- Through this pin a hydraulic cylinder pushes up the tail of a sheet folder's clamping beam. One sits at each end of the machine.
- Datum: the middle of the beam's cheek, which is 40 thick and has a greased bush of 40 bore and the same length.
- The cylinder's clevis straddles it: 95 wide overall, with a 46 slot and 40 mm bores.
- The pin stays fixed in the clevis, held by an M8 set screw in each ear, 34 from the middle. The cheek swings about 15° on it.
- Fitting and removal are from outside, through a 42 mm window in the frame. Only the inner end can be reached with a grease gun, for an M10 x 1 nipple.
- Load: 100 bore at 170 bar, 133 kN.
- 120 a year.

Bending across the clevis decides the steel. Each ear takes 67 kN, about 25 mm outside the middle of the half load on the cheek: 1.7 kNm. On a 40 mm pin that makes 1.7 million / 6,280 = 271 MPa. Plain carbon steel would be close to its yield, so I use 42CrMo4. The bush sees 133,000 / (40 × 40) = 83 MPa.

The pin is turned, hardened where the bush runs, and ground 0.06 under 40. It is 95 long, flush with the clevis.

Two flats, 16 wide and 1.5 deep, lie under the set screws. They keep the pin from turning, and keep the screws' burrs below the surface, so that it still slides out.

Grease enters at the inner end through a 5 mm drilling and leaves by a cross hole at the middle of the bush. The drilling stops just past the middle, so the outer end is free for an M10 thread, 24 deep. A puller screwed in there draws the pin out through the window.

CAD program (build123d, mm):

```python
"""Tail pin."""

from build123d import *

def mid(span):
    return (span[0] + span[1]) / 2


def wide(span):
    return span[1] - span[0]


RUN = 0.06  # running clearance, off the shaft
NIPPLE = (10, 8)
GREASE_WAY = 5
BLIND = {3: 10, 4: 11, 5: 12, 6: 14, 8: 20, 10: 24, 12: 30}  # depth of a blind tapped hole
FLAT_W = 16
CLEVIS = (95, 80)
TAIL_PIN = 40
TAIL_FLAT = 18.5
TAIL_SCREW_X = 34
X = Vector(1, 0, 0)
Z = Vector(0, 0, 1)
LOW = (Align.CENTER, Align.CENTER, Align.MIN)


def facing(point, way, across=None):
    """The place at a point whose z runs along way and whose x runs along across."""
    return Location(Plane(origin=point, z_dir=way, x_dir=across))


def block(xs, ys, zs, mode=Mode.ADD):
    """A box between three spans, in the part that is being built."""
    with Locations((mid(xs), mid(ys), mid(zs))):
        Box(abs(wide(xs)), abs(wide(ys)), abs(wide(zs)), mode=mode)


def boss(points, way, d, length, mode=Mode.ADD):
    """Cylinders that start at the points and run along way."""
    with Locations(*[facing(p, way) for p in points]):
        Cylinder(d / 2, length, align=LOW, mode=mode)


def drill(points, way, d, depth):
    boss(points, way, d, depth, Mode.SUBTRACT)


def grease_way(mouth, way, length, out=None):
    """The thread for a nipple and the drilling behind it; out: the way of a cross hole near its end."""
    drill([mouth], way, *NIPPLE)
    drill([mouth], way, GREASE_WAY, length + 4 * (out is not None))
    if out is not None:
        drill([Vector(mouth) + way * length], out, GREASE_WAY - 1, 60)


def outline(*corners):
    with BuildSketch() as shape:
        Polygon(*corners, align=None)
    return shape.sketch


def lathe(*corners):
    """Half section (radius, z) of a turned piece."""
    return Plane.XZ * outline(*corners)


def shaft(d, z0, z1, edge=1.5):
    """Half section of a plain pin with a lead-in at each end."""
    return lathe((0, z0), (d / 2 - edge, z0), (d / 2, z0 + edge), (d / 2, z1 - edge), (d / 2 - edge, z1), (0, z1))


def flats(places, radius):
    """Flats for set screws on the +x side of a pin."""
    for z in places:
        block((radius, 3 * radius), (-2 * radius, 2 * radius), (z - FLAT_W / 2, z + FLAT_W / 2), Mode.SUBTRACT)


with BuildPart() as pin:
    revolve(shaft(TAIL_PIN - RUN, -CLEVIS[0] / 2, CLEVIS[0] / 2), Axis.Z)
    flats((-TAIL_SCREW_X, TAIL_SCREW_X), TAIL_FLAT)
    drill([(0, 0, CLEVIS[0] / 2)], -Z, 10, BLIND[10])  # for a puller
    grease_way((0, 0, -CLEVIS[0] / 2), Z, CLEVIS[0] / 2, X)

result = pin.part
```
